A sub-micro servo needs a lower cover, 200,000 a year, that closes its 20 × 8.2 mm case from the underside (z = 0) to a seam at z = 4.7 and lets the lead out at the +x end. Above it are a 6 mm motor at x = −6.05 whose end stands at z = 1.1, and a circuit board 7 mm wide from x = −2.8 to 8.1, underside at z = 4.25, with a potentiometer's legs soldered into it at x = 3, that needs support from below; the case above has two lips at x = −5.4, 3 mm long, 0.5 mm deep and 7.1 mm over their outer faces, and a tongue 2.3 mm wide in the end wall that reaches down to z = 1.6 over three 0.8 mm cores lying side by side. Four 1 mm screws on 18.1 × 5.2 mm clamp it, and the servo stands on their heads while a thumb pushes down with 45 N.

The cover is a moulded ABS tray with a 1.0 mm floor. The motor's end would foul a plain tray's screw posts and end wall, so a scallop 6.1 mm across clears it.

A rebate 0.6 mm deep at the rim takes the board's edge and the two lips. In it stand two ribs 0.4 mm wide, 0.05 mm higher than the board's underside; they crush on closing and hold the board up without rattle.

Three cores side by side are 2.4 mm wide, so the slot is 2.5 mm at the rim and no more, since the screws stand close on both sides. It starts at the floor's level, which leaves 0.6 mm under the tongue to grip the cores.

The slot's outer edges are bevelled, from nothing at the foot. The mould's halves can then shut there at 3° instead of scraping past each other.

CAD program (CadQuery, mm):

```python
"""Bottom cover. A tray for the board, with the lead's slot; z = 0 is its underside."""

from math import radians, tan
import cadquery as cq

BODY_L = 20
BODY_W = 8.2
LOWER_SEAM = 4.7
CORNER_R, EDGE_R = 0.8, 0.2
WALL, END_WALL, FLOOR = 1.05, 1.2, 1.0
CEILING_R = 0.15
DRAFT = 0.5
BOTTOM_DRAFT = 1.0
SCREW_PITCH_X, SCREW_PITCH_Y = 18.1, 5.2
SCREW_HOLE_D = 1.05
BOTTOM_POST_R = 1.5
POST_ROOT_R = 0.3
LIP_X = -5.4
LIP_L = 3.0
SLOT_W, SLOT_L, SLOT_Z = 2.5, 1.8, FLOOR
SHUT_OFF_DRAFT, SHUT_OFF_LAND = 3, 1.0  # the slot's outer edges lean, since the mould's halves shut there, on a land beyond the wall
SIDE_PLAY = 0.1
OUTPUT_X = 5.6
TO_FIRST = dict(module=0.15, pinion_teeth=10, wheel_teeth=33)
TO_SECOND = dict(module=0.15, pinion_teeth=11, wheel_teeth=44)
TO_THIRD = dict(module=0.2, pinion_teeth=11, wheel_teeth=32)
MAIN_PIN_X = OUTPUT_X - TO_THIRD["module"] * (TO_THIRD["pinion_teeth"] + TO_THIRD["wheel_teeth"]) / 2
SMALL_PIN_X = MAIN_PIN_X - TO_SECOND["module"] * (TO_SECOND["pinion_teeth"] + TO_SECOND["wheel_teeth"]) / 2
MOTOR_X = SMALL_PIN_X - TO_FIRST["module"] * (TO_FIRST["pinion_teeth"] + TO_FIRST["wheel_teeth"]) / 2
MOTOR_D = 6
CRUSH = 0.05
POT_LEG_X = 3.0
BOARD_X0, BOARD_X1, BOARD_W, BOARD_T, BOARD_CHAMFER = -2.8, 8.1, 7.0, 0.8, 1.5
BOARD_SINK = 0.35
REBATE_H = 0.6
BOARD_RIB_W = 0.4
BOARD_Z = LOWER_SEAM + BOARD_SINK - BOARD_T
REBATE_W = BOARD_W + 2 * SIDE_PLAY
ON_BASE = (True, True, False)


def room_outline(post_r, inset=0):
    """The inside of a case moulding: a rectangle less the four screw posts."""
    return (
        cq.Sketch()
        .rect(BODY_L - 2 * (END_WALL + inset), BODY_W - 2 * (WALL + inset))
        .rarray(SCREW_PITCH_X, SCREW_PITCH_Y, 2, 2)
        .circle(post_r + inset, mode="s")
        .reset()
        .clean()
        .vertices()
        .fillet(POST_ROOT_R - inset)
        .reset()
    )


def drafted_room(post_r, height):
    """A room: the outline raised from z = 0, its sides leaning in and rounded into the ceiling."""
    ceiling = room_outline(post_r, height * tan(radians(DRAFT)))
    return (
        cq.Workplane("XY")
        .placeSketch(room_outline(post_r), ceiling.moved(cq.Location(cq.Vector(0, 0, height))))
        .loft(ruled=True)
        .faces(">Z")
        .edges()
        .fillet(CEILING_R)
    )


def board_rebate(play):
    return (
        cq.Workplane("XY", origin=((BOARD_X0 + BOARD_X1) / 2, 0, LOWER_SEAM - REBATE_H))
        .box(BOARD_X1 - BOARD_X0 + 2 * play, BOARD_W + 2 * play, REBATE_H, centered=ON_BASE)
        .edges("|Z and >X")
        .chamfer(BOARD_CHAMFER)
    )


def lead_slot():
    """The lead's way through the bottom cover's end wall. A square on its corner bevels the mouth, from nothing at the foot."""
    height = LOWER_SEAM - SLOT_Z
    foot_x, foot_w = BODY_L / 2 - height * tan(radians(BOTTOM_DRAFT)), SLOT_W - 2 * height * tan(radians(DRAFT))
    slot = (
        cq.Workplane("XY", origin=(BODY_L / 2, 0, SLOT_Z))
        .rect(2 * SLOT_L, foot_w)
        .extrude(height, taper=-DRAFT)
    )
    mouth = (
        cq.Workplane("XY", origin=(foot_x + SHUT_OFF_LAND, 0, SLOT_Z))
        .polygon(4, foot_w + 2 * SHUT_OFF_LAND)
        .extrude(height, taper=-SHUT_OFF_DRAFT)
    )
    return slot.union(mouth)


rim = cq.Workplane("XY", origin=(0, 0, LOWER_SEAM))
clear_r = (MOTOR_D + SIDE_PLAY) / 2
cover = (
    cq.Workplane(cq.Plane(origin=(0, 0, LOWER_SEAM), xDir=(1, 0, 0), normal=(0, 0, -1)))
    .placeSketch(cq.Sketch().rect(BODY_L, BODY_W).vertices().fillet(CORNER_R).reset())
    .extrude(LOWER_SEAM, taper=BOTTOM_DRAFT)
    .faces("<Z")
    .edges()
    .fillet(EDGE_R)
)

# Tray, rebates for board and lips, and a scallop for the motor
room = (
    drafted_room(BOTTOM_POST_R, LOWER_SEAM - FLOOR)
    .rotate((0, 0, 0), (1, 0, 0), 180)
    .translate((0, 0, LOWER_SEAM))
)
lip_rebate = cq.Workplane("XY", origin=(LIP_X, 0, LOWER_SEAM - REBATE_H)).box(
    LIP_L + 2 * SIDE_PLAY, REBATE_W, REBATE_H, centered=ON_BASE
)
scallop = cq.Workplane(
    obj=cq.Solid.makeCone(
        clear_r,
        clear_r + (LOWER_SEAM - FLOOR) * tan(radians(DRAFT)),
        LOWER_SEAM - FLOOR,
        pnt=cq.Vector(MOTOR_X, 0, FLOOR),
        dir=cq.Vector(0, 0, 1),
    )
)
cover = cover.cut(room).cut(board_rebate(SIDE_PLAY)).cut(lip_rebate).cut(scallop)

# Two crush ribs hold the board up, and by its legs the potentiometer
rib_y = (REBATE_W - BOARD_RIB_W) / 2
ribs = (
    cq.Workplane("XY", origin=(0, 0, LOWER_SEAM - REBATE_H))
    .pushPoints([(POT_LEG_X, rib_y), (POT_LEG_X, -rib_y)])
    .rect(BOARD_RIB_W, BOARD_RIB_W)
    .extrude(BOARD_Z + CRUSH - LOWER_SEAM + REBATE_H)
)
cover = cover.union(ribs)

cover = (
    cover.cut(lead_slot())
    .copyWorkplane(rim)
    .rarray(SCREW_PITCH_X, SCREW_PITCH_Y, 2, 2)
    .hole(SCREW_HOLE_D)
)

result = cover
```
